The backlash of a bevel gear pair in a robot wrist is set at assembly by what lies behind each gear. That spacer is the part wanted here.

It goes over a 60 mm hub, between the gear's back, a ring face from 60 to 66 mm across with a 0.4 mm chamfer at each edge, and the inner ring of a crossed roller bearing, which measures 67 mm outside. The bearing's outer ring begins at 69 mm and turns relative to the inner one. The nominal gap is 0.5 mm, and the fitter must be able to vary it. Six M3 screws clamp the stack, about 12 kN in all. The pitch cones stand at 60° to the axis, and the pair should run with about 0.1 mm of play. It lives in grease. We use 300 a year, and repairs need more.

The fitter needs several exact thicknesses, and shim stock comes rolled to them, so I cut a flat ring and leave both faces as rolled. Stainless 304 doesn't rust in a repair kit. A laser cuts any thickness from the same outline without a die.

The drawn ring is 0.5 mm thick. With 60° cones and 20° teeth, moving the gear by 0.1 mm changes the play by about 0.06 mm, so steps of that order are fine enough to reach the target.

The bore is 60.4 mm, which drops over the hub without having to centre anything. The outside is 66 mm, the same as the gear's back face. That keeps it 1.5 mm a side away from the outer ring, or 1.3 mm when the bore's play is all on one side. The gear's chamfers leave about 435 mm² of it to carry the 12 kN, at 28 MPa, so it won't settle.

The model, in CadQuery:

```python
"""Gear shim."""

import cadquery as cq

SHIM_T = 0.5
EDGE = 33
WINDOW = 30.2

result = (
    cq.Workplane("XY")
    .circle(EDGE)
    .circle(WINDOW)
    .extrude(SHIM_T)
)
```
